The driver of a field machine sights along a coloured tip above the bonnet. This part carries the tip. Datum: top of a 3 mm steel plate, on the part's axis.

- The plate has an M6 thread, with room below for a lock nut 7 mm high.
- A plastic cover from 3 to 30 mm above the plate has a 10 mm hole round the axis.
- The tip is a sleeve with a bore of 6.2 mm, 90 mm deep. The bore's end must lie 413 mm above the plate and 80 mm behind the axis, with the sleeve leaning back 26 degrees.
- A sleeve or rope may catch the top, 470 mm up, with 10 N. It must spring back.
- Outdoors, 100 a year.

One 6 mm rod does everything: it fits the sleeve's bore, passes the cover's hole with 2 mm all round and takes an M6 thread directly on its foot.

The weak point is that thread. 10 N at 470 mm is 4.7 N·m, and on a core of 4.8 mm that gives about 430 MPa. Mild steel would stay bent, and so might annealed 42CrMo4, which yields at about 400 MPa. The rod is therefore 42CrMo4, quenched and tempered, which yields at about 900 MPa. Bare, it would rust outdoors, so it is painted, at most 0.08 mm thick: that makes it 6.16 mm, and the sleeve with its 6.2 mm bore still slides on. The thread is masked from the paint, and greased instead.

It rises straight for 241 mm and then leans back 26 degrees through a bend of 30 mm radius. The straight above the bend is about 176 mm long, so the sleeve's 90 mm slide on without touching the curve. The foot reaches 16 mm below the plate's top, through plate and nut with 6 mm to spare. The thread is 20 mm long, so 4 mm of it stays above the plate and the rod can be turned to face the driver before the nut locks it.

The part in build123d (millimetres):

```python
"""Centre marker. y points forward and z up; the plate's top is at z = 1122, and the part's axis at x = 0, y = 1608."""

import math
from build123d import *

MARKER_Y, MARKER_THREAD, MARKER_BEND = 1608, 6, 30
CENTRE_MARKER = [(0, MARKER_Y, 1106), (0, MARKER_Y, 1370), (0, 1528, 1535)]
CUT = Mode.SUBTRACT


def path(corners, radii, closed=False):
    """Straights through the corners, joined by arcs of those radii."""
    corners, runs = [Vector(c) for c in corners], []
    for k, (c, r) in enumerate(zip(corners, radii)):
        if r:
            a, b = (corners[k - 1] - c).normalized(), (corners[(k + 1) % len(corners)] - c).normalized()
            half = math.acos(a.dot(b)) / 2
            runs.append([c + a * (r / math.tan(half)), c + (a + b).normalized() * (r / math.sin(half) - r), c + b * (r / math.tan(half))])
        else:
            runs.append([c])
    with BuildLine() as line:
        for run, after in zip(runs, runs[1:] + [runs[0] if closed else None]):
            if len(run) == 3:
                ThreePointArc(*run)
            if after and (after[0] - run[-1]).length > 1e-6:
                Line(run[-1], after[0])
    return line.wire()


def pipe(corners, bend, d, wall=0):
    """Tube or rod, bent through the corners."""
    line = path(corners, [0, *[bend] * (len(corners) - 2), 0])
    with BuildSketch(Plane(corners[0], z_dir=Vector(corners[1]) - Vector(corners[0]))) as section:
        Circle(d / 2)
        if wall:
            Circle(d / 2 - wall, mode=CUT)
    sweep(section.sketch, line)


# 42CrMo4, quenched and tempered to yield at 900 MPa; painted at most 0.08 thick, but for the M6 thread on the lowest 20, which is masked and greased
with BuildPart() as rod:
    pipe(CENTRE_MARKER, MARKER_BEND, MARKER_THREAD)

result = rod.part
```
